In a gripper's toggle drive, this link passes the piston rod's force to one jaw. It joins two parallel 6 mm dowels whose axes are 16 mm apart. At each dowel it works inside a 6 mm wide gap, one in a second link and one in the jaw's tail; both gaps have their floor 5 mm from the dowel's axis. In grease, it turns about 44° against the second link and 4° against the jaw. It is pushed with up to 3.7 kN, briefly, when one jaw meets the work first. The yearly need is 600.

Small greased joints under high pressure call for hard eyes on a tough core: 16MnCr5, milled from both sides, case hardened, then ground on sides and eyes.

The thickness is 5.8 mm, 0.2 mm less than the gaps. Eyes of 4.5 mm radius clear the gap floors by 0.5 mm as the link rocks. The bores are 6.03 mm, so the dowels push in by hand.

After the chamfers an eye bears on 5.2 mm: 3,700/(6 × 5.2) = 119 MPa at the brief peak. The waist narrows to 6.3 mm between the eyes, and 3,700/(6.3 × 5.8) gives 101 MPa there. Both ends are alike, so the link cannot be fitted the wrong way round.

The model, in CadQuery:

```python
"""Toggle link."""

from math import sqrt
import cadquery as cq

LEAD_IN = 0.3
FORK_W = 6
LINK_LENGTH = 16
LINK_T = FORK_W - 0.2
EYE_R = 4.5
WAIST_R = 20
DOWEL_D = 6
DOWEL_RUN_D = DOWEL_D + 0.03  # the dowels push in by hand


def link_outline():
    """Two eyes and a waist."""
    middle = LINK_LENGTH / 2
    centre = sqrt((EYE_R + WAIST_R) ** 2 - middle**2)
    x, y = (v * EYE_R / (EYE_R + WAIST_R) for v in (middle, centre))
    return (
        cq.Workplane("XZ")
        .moveTo(x, y)
        .threePointArc((-EYE_R, 0), (x, -y))
        .threePointArc((middle, WAIST_R - centre), (LINK_LENGTH - x, -y))
        .threePointArc((LINK_LENGTH + EYE_R, 0), (LINK_LENGTH - x, y))
        .threePointArc((middle, centre - WAIST_R), (x, y))
        .close()
    )


link = link_outline().extrude(LINK_T / 2, both=True)
link = link.faces("|Y").edges().chamfer(LEAD_IN)
for side in ("<Y", ">Y"):
    link = (
        link.faces(side)
        .workplane(origin=(LINK_LENGTH / 2, 0, 0))
        .rarray(LINK_LENGTH, 1, 2, 1)
        .cskHole(DOWEL_RUN_D, DOWEL_RUN_D + 2 * LEAD_IN, 90)
    )

result = link
```
